Front and rear of the robot's narrow spine are open between the tracks, and I'd like one cover that closes either end. The belt tensioning screws sit behind the front one, so it has to come off easily.

Datum is the axle, in the robot's middle plane. Two spine plates, outer faces at y = ±34 mm, end in half an octagon: flats 54 mm below, ahead of and above the axle, with 45 degree flats between and the corners rounded to 3 mm. Their edges have M3 threads at y = ±31, one pair in the lower flat 45 mm behind the axle, one pair in the front flat 16 mm above it.

The hull's floor ends 65 mm behind the axle. The deck on top ends 13 mm ahead of it. Cleated belts run past from y = ±36 outward. It will be bumped against rubble and rained on. Ten a year.

One strip of sheet wrapped round the plates' edges closes the whole end. I use 1.5 mm 5052, which takes tight bends, cut by laser and anodised. It is 68 mm wide, flush with the spine plates, so it keeps 2 mm from each belt.

Four bends of 45 degrees follow the half octagon. The cover lies on the plates along every flat, so a knock over them goes into their edges. The 56 mm of sheet between them can still be dented. The lower leg runs back to the floor and the short upper one to the deck, each with a 0.3 mm seam for sealant.

Four M3 screws hold it, two below and two in front. The upper leg needs none, since it is hooked over the plates. With those four out, the cover pulls off forward and the tensioning screws are open to a straight driver. The same part, turned round, closes the rear.

The part in FreeCAD (millimetres):

```python
"""Nose cover."""

import FreeCAD as App
import Part
from FreeCAD import Vector
from math import radians, sin, tan

CLEARANCE = {2.5: 2.9, 3: 3.4, 4: 4.5, 5: 5.5, 6: 6.6}
AXLE_X = 270
BODY_X, BODY_H = 205, 54
SPINE_Y = 34
FRAME_T = 6
SPINE_SCREW_Y = SPINE_Y - FRAME_T / 2
NOSE_FLAT = BODY_H * tan(radians(22.5))
NOSE_T = 1.5
SADDLE_X = 240
SADDLE_L = 86
SEAM = 0.3                      # to the floor and to the deck on top; both seams and the joints on the plates take non-setting sealant
NOSE_SCREW_X, NOSE_SCREW_Z = 225, 16
UP = Vector(0, 0, 1)
ALONG = Vector(1, 0, 0)
ACROSS = Vector(0, 1, 0)


def drilled(shape, points, d, depth, way=UP):
    """Holes that open toward way."""
    return shape.cut([Part.makeCylinder(d / 2, depth, Vector(*p), way * -1) for p in points])


def outline(corners):
    """A polygon of (point, corner radius)."""
    bends = []
    for k, (p, radius) in enumerate(corners):
        if not radius:
            bends.append((p, None, p))
            continue
        u = (corners[k - 1][0] - p).normalize()
        v = (corners[(k + 1) % len(corners)][0] - p).normalize()
        half = u.getAngle(v) / 2
        start = p + u * (radius / tan(half))
        middle = p + (u + v).normalize() * (radius / sin(half) - radius)
        end = p + v * (radius / tan(half))
        bends.append((start, middle, end))
    edges = []
    for k, (start, middle, end) in enumerate(bends):
        edges.append(Part.LineSegment(bends[k - 1][2], start).toShape())
        if middle:
            edges.append(Part.Arc(start, middle, end).toShape())
    return Part.Face(Part.Wire(edges))


def bent_section(path, thickness, radius):
    """A sheet's section: path is its inner face, which turns left at each bend."""
    points = [Vector(x, 0, z) for x, z in path]
    normals = [ACROSS.cross((b - a).normalize()) for a, b in zip(points, points[1:])]
    mitres = [normals[0]]
    mitres += [(a + b) * (1 / (1 + a.dot(b))) for a, b in zip(normals, normals[1:])]
    mitres.append(normals[-1])

    def face(t):
        return [(p + n * t, radius + t if 0 < k < len(path) - 1 else 0)
                for k, (p, n) in enumerate(zip(points, mitres))]

    return outline(face(thickness) + face(0)[::-1])


NOSE_PATH = (
    (BODY_X + SEAM - AXLE_X, -BODY_H),
    (NOSE_FLAT, -BODY_H),
    (BODY_H, -NOSE_FLAT),
    (BODY_H, NOSE_FLAT),
    (NOSE_FLAT, BODY_H),
    (SADDLE_X + SADDLE_L / 2 + SEAM - AXLE_X, BODY_H),
)


def make_nose_cover():
    section = bent_section(NOSE_PATH, NOSE_T, NOSE_T)
    part = section.translated(Vector(0, -SPINE_Y, 0)).extrude(Vector(0, 2 * SPINE_Y, 0))
    for y in (-SPINE_SCREW_Y, SPINE_SCREW_Y):
        part = drilled(part, [(NOSE_SCREW_X - AXLE_X, y, -BODY_H)], CLEARANCE[3], NOSE_T)
        part = drilled(part, [(BODY_H, y, NOSE_SCREW_Z)], CLEARANCE[3], NOSE_T, ALONG * -1)
    return part


result = make_nose_cover()
Part.show(result)
```
